- Purpose: presses a small vise's pad up against the underside of a table.
- Datum: underside of the threaded boss, positive upward.
- Boss: M8 x 1.25 right-hand thread, from 0 to 8.2 mm.
- Pad: 17 mm across and 3.4 mm high, 1.5 mm thick round a 5.3 mm hole. It must stay on for good, turn freely, and keep the screw's tip off the table. It can't pass the boss, so it is fitted after the screw.
- Travel: from the pad resting on the boss to its rim touching the vise's plate at 46.7 mm.
- Handle: a loose 3.5 mm bar with knurled ends, through the head. Nothing limits the room below the boss except a shipping box, which allows 25 mm.
- Load: 1.2 N m of torque, 600 N of thrust; the thread runs dry.
- Damp hands, indoor use.
- Low cost; 100,000 needed each year.

The pad has to go on after the screw is in and never come off, so the screw's own tip becomes the rivet. That calls for ductile steel: C10C, cold headed, thread rolled and nickel plated.

Above the thread, a solid journal 5 mm across and 1.8 mm long carries the 1.5 mm pad with 0.3 mm of end play. Beyond it the tip is drilled to a tube with a 0.5 mm wall. Only this tube yields when it is rolled over to a 6.6 mm lip, so the journal keeps its size and the pad stays loose. The lip ends 2.3 mm above the shoulder, 1.1 mm below the pad's rim.

Head and thread measure 56 mm together. With the pad against the plate, the shoulder is at 43.3 mm and the head still clears the boss by 3.2 mm. The head is 10 mm across and 9.5 mm long, and its 4 mm cross hole lets the knurled bar through.

CAD program (OpenSCAD, mm):

```openscad
/*
Table screw. Only the thin tube at the tip rolls over; the solid journal under it keeps the pad loose.

Here z runs upward from the free end of the head, not from the underside of the boss.
*/

$fn = 96;

THREAD = 8;
HEAD_L = 9.5;
HEAD_R = 0.8;
POINT = 0.4;
BLANK_D = 7.15;
RUN_OUT = 2;
TABLE_HEAD_D = 10;
TABLE_SCREW_L = 56;
TABLE_BAR_Z = HEAD_L / 2;

// solid journal for the pad
TIP_D = 5;
TIP_L = 1.8;

// hollow end, rolled over the pad
TUBE_BORE = 4;
TUBE_L = 1.5;
DRILL_ANGLE = 140;
RIVET_D = 6.6;
RIVET_H = 0.5;

CROSS_HOLE = 4;

riveted = true;

journal = TABLE_SCREW_L + TIP_L;
r = TUBE_BORE / 2;
start = HEAD_L + RUN_OUT;

// Quarter arc, counterclockwise from the given angle
function quarter(centre, radius, from) = [
    for (i = [0 : $fn / 4])
        let (a = from + 360 * i / $fn)
        centre + radius * [cos(a), sin(a)]
];

// Half section (radius, z): head, thread and journal
section = concat(
    [[0, 0]],
    quarter([TABLE_HEAD_D / 2 - HEAD_R, HEAD_R], HEAD_R, -90),
    quarter([TABLE_HEAD_D / 2 - HEAD_R, HEAD_L - HEAD_R], HEAD_R, 0),
    [
        [BLANK_D / 2, HEAD_L],
        [BLANK_D / 2, start],
        [THREAD / 2, start],
        [THREAD / 2, TABLE_SCREW_L - POINT],
        [THREAD / 2 - POINT, TABLE_SCREW_L],
        [TIP_D / 2, TABLE_SCREW_L]
    ]
);

tube = riveted
    ? concat(
        [[TIP_D / 2, journal], [RIVET_D / 2, journal]],
        quarter([RIVET_D / 2 - RIVET_H / 2, journal + RIVET_H / 2], RIVET_H / 2, 0),
        [[r, journal + RIVET_H]]
    )
    : [[TIP_D / 2, journal + TUBE_L], [r, journal + TUBE_L]];

bore = [
    [r, journal],
    [0, journal - r * tan(90 - DRILL_ANGLE / 2)]
];

module screw() {
    rotate_extrude()
        polygon(concat(section, tube, bore));
}

module cross_hole() {
    translate([0, 0, TABLE_BAR_Z])
        rotate([0, 90, 0])
            cylinder(d = CROSS_HOLE, h = 2 * TABLE_HEAD_D, center = true);
}

difference() {
    screw();
    cross_hole();
}
```
